Two of these building blocks, side by side, carry the front axle of a toy car. The block measures 40 × 20 × 20 mm on the kit's grid. Datum: centre of its peg face, z = 0; x along its length.

A separate plate, 37.9 × 17.9 × 1.2 mm with 0.4 mm weld ridges, closes the peg face for good. A cross axle, 4.8 mm over its arms, passes through along y at x = 0, z = 10 and must turn freely. A hand on the nose can load one end of its hole with 31 N.

Other parts peg on with crosses of 4.8 mm, 1.8 mm arms, 3.4 mm long. These are slit, and their springy ribs, 4.94 mm across near the tip, hold each peg in a 4.86 mm socket with about 9 N. They need places on the top at x = -10, 0 and 10, on both long sides at x = ±10, z = 10, and in the middle of each end. The block should be light. Make 20,000 a year.

The block is a hollow ABS moulding with 1.6 mm walls, open at the peg face so that the core can leave. A ledge 0.6 mm wide and 1.35 mm deep locates the closing plate and leaves 0.15 mm for melted weld material.

The axle runs in a round hole 5.05 mm across, which gives 0.25 mm of clearance. Pads behind the side walls make each bearing about 3 mm long, 2.7 mm of it behind the lead-in. At 31 N, on one arm 1.8 mm wide, the pressure is 31/(1.8 × 2.7) = 6.4 MPa. Between the bearings the room is open, and the web under the top stays 0.5 mm clear of the turning axle.

All other openings are cross sockets, 3.2 mm deep, with 0.03 mm of play per side. Pegs are slightly longer, so each socket opens into free room behind. Small pockets in the top thin the plastic beside its sockets. Four slides form the sides and ends.

The part in FreeCAD (millimetres):

```python
"""Axle block. The middle hole is round: the front axle turns in it."""

import FreeCAD as App
import Part
from FreeCAD import Vector
from math import radians, sqrt, tan

GRID = 20  # edge of a small block
MODULE = 2 * GRID  # length of this block
STEP = GRID / 2  # spacing of the holes along the block, and half its width
EDGE = 0.4  # radius on outer edges
WALL = 1.5
DRAFT = 0.6
CROSS_SPAN, CROSS_ARM = 4.8, 1.8
PLAY = 0.03  # on each side of a cross in its socket; the moulds hold both to 0.02, as for toy bricks
LEAD = 0.3  # lead-in of sockets and pegs
SOCKET_DEPTH, SOCKET_BOSS, STRAIGHT = 3.2, 6.8, 2.9  # a block's socket, and the part of it that has no draft
FLASH_GAP = 0.15
PEG_PLATE = 1.2
REBATE = 0.6
BLOCK_WALL = 1.6
LEDGE = PEG_PLATE + FLASH_GAP
END_WINDOW, SIDE_WINDOW, WINDOW_LENGTH = 4.6, 3.6, 4.4  # core-outs in a double block's top
WEB_LEVEL, WINDOW_FLOOR = 12.9, 14.1  # underside of the web that holds them, 0.5 over an axle, and their floor
AXLE_BORE = CROSS_SPAN + 0.25
Z = Vector(0, 0, 1)


def lean(length, angle=DRAFT):
    return length * tan(radians(angle))


def facing(origin, normal):
    """A placement by its origin and its normal."""
    return App.Placement(origin, App.Rotation(Z, normal))


def rectangle(x, y, z, length, width):
    """A level rectangle centred on a point."""
    a, b = length / 2, width / 2
    return Part.makePolygon([
        Vector(x - a, y - b, z),
        Vector(x + a, y - b, z),
        Vector(x + a, y + b, z),
        Vector(x - a, y + b, z),
        Vector(x - a, y - b, z),
    ])


def tapered(x, y, z, length, width, height, angle=DRAFT):
    """A block that has these sizes at z and narrows over its height, up or down."""
    less = 2 * lean(abs(height), angle)
    start = rectangle(x, y, z, length, width)
    end = rectangle(x, y, z + height, length - less, width - less)
    return Part.makeLoft([start, end], True, True)


def rib(x0, x1, y0, y1, tip, root):
    """A drafted rib that has these sizes at its tip and thickens toward its root."""
    more = 2 * lean(abs(root - tip))
    return tapered((x0 + x1) / 2, (y0 + y1) / 2, root, abs(x1 - x0) + more, abs(y1 - y0) + more, tip - root)


def boss(x, y, d, tip, root):
    """A drafted round core pin that stands up from its root, d across at its tip."""
    return Part.makeCone(d / 2 + lean(tip - root), d / 2, tip - root, Vector(x, y, root))


def bore(d, depth):
    """A round hole with its lead-in, from z = 0 down."""
    hole = Part.makeCylinder(d / 2, depth - LEAD, Vector(0, 0, -depth))
    return hole.fuse(Part.makeCone(d / 2, d / 2 + LEAD, LEAD, Vector(0, 0, -LEAD)))


def cross(more=0.0, z=0.0):
    """The outline of the cross section at height z, grown all round by more."""
    w = CROSS_ARM / 2 + more
    r = CROSS_SPAN / 2 + more
    t = sqrt(r * r - w * w)
    arm = [Vector(t, -w, z), Vector(r, 0, z), Vector(t, w, z), Vector(w, w, z), Vector(w, t, z)]
    edges = []
    for i in range(4):
        turn = App.Rotation(Z, 90 * i)
        a, b, c, d, e = [turn.multVec(v) for v in arm]
        edges += [
            Part.Arc(a, b, c).toShape(),
            Part.LineSegment(c, d).toShape(),
            Part.LineSegment(d, e).toShape(),
        ]
    return Part.Wire(edges)


def socket():
    """A cross socket from z = 0 down: lead-in, then straight."""
    straight = cross(PLAY, STRAIGHT - SOCKET_DEPTH)
    lead_in = Part.makeLoft([cross(LEAD), straight], True, True)
    return lead_in.fuse(Part.Face(straight).extrude(Vector(0, 0, -STRAIGHT)))


def above(part, z):
    """The edges of a part that rise above z."""
    return [e for e in part.Edges if e.CenterOfMass.z > z]


def rebate(x, y0, y1):
    """The seat of the closing plate, with its lead-in."""
    length, width = 2 * (x + REBATE), y1 - y0 + 2 * REBATE
    seat = Part.makeBox(length, width, LEDGE, Vector(-length / 2, y0 - REBATE, 0))
    return seat.fuse(tapered(0, (y0 + y1) / 2, 0, length + 0.3, width + 0.3, 0.3, 30))


BLOCK_MOUTH = (GRID - BLOCK_WALL, BLOCK_WALL - STEP, STEP - BLOCK_WALL)
BLOCK_SIDES = [facing(Vector(x, s * STEP, STEP), Vector(0, s, 0)) for s in (-1, 1) for x in (-STEP, 0, STEP)]
BLOCK_ENDS = [facing(Vector(s * GRID, 0, STEP), Vector(s, 0, 0)) for s in (-1, 1)]


def block_hollow():
    """The room in a double block: a web under the top, and a pad behind each side socket."""
    length, width, top, half = GRID - BLOCK_WALL, STEP - BLOCK_WALL, GRID - BLOCK_WALL, SOCKET_BOSS / 2
    pad = STEP - SOCKET_DEPTH + lean(top)
    room = tapered(0, 0, LEDGE, 2 * length, 2 * width, top - LEDGE)
    room = room.fuse(rebate(*BLOCK_MOUTH))
    room = room.cut(rib(-GRID, GRID, -half, half, WEB_LEVEL, GRID))
    for x in (-STEP, 0, STEP):
        room = room.cut(rib(x - half, x + half, -STEP, STEP, WEB_LEVEL, GRID))
        for s in (-1, 1):
            room = room.cut(rib(x - half, x + half, s * pad, s * STEP, STEP - half, GRID))
    for s in (-1, 1):
        room = room.cut(rib(s * (STEP + pad), s * GRID, -half, half, STEP - half, GRID))
    room = room.removeSplitter()
    for x in (-STEP, 0, STEP):
        room = room.fuse(boss(x, 0, AXLE_BORE, GRID - SOCKET_DEPTH, WEB_LEVEL))
    return room.removeSplitter()


inner = STEP - WALL - WINDOW_LENGTH
p = Part.makeBox(MODULE, GRID, GRID, Vector(-MODULE / 2, -GRID / 2, 0))
p = p.makeFillet(EDGE, above(p, 0.1))
p = p.cut(block_hollow())
for face in BLOCK_SIDES + BLOCK_ENDS:
    hole = bore(AXLE_BORE, SOCKET_DEPTH) if face.Base.x == 0 else socket()
    p = p.cut(hole.transformed(face.toMatrix()))
for x in (-STEP, 0, STEP):
    p = p.cut(socket().translated(Vector(x, 0, GRID)))
for s in (-1, 1):
    p = p.cut(rib(s * (STEP + inner), s * (GRID - WALL), -END_WINDOW / 2, END_WINDOW / 2, WINDOW_FLOOR, GRID))
    for x in (-STEP, 0, STEP):
        p = p.cut(rib(x - SIDE_WINDOW / 2, x + SIDE_WINDOW / 2, s * inner, s * (STEP - WALL), WINDOW_FLOOR, GRID))

result = p
Part.show(result)
```
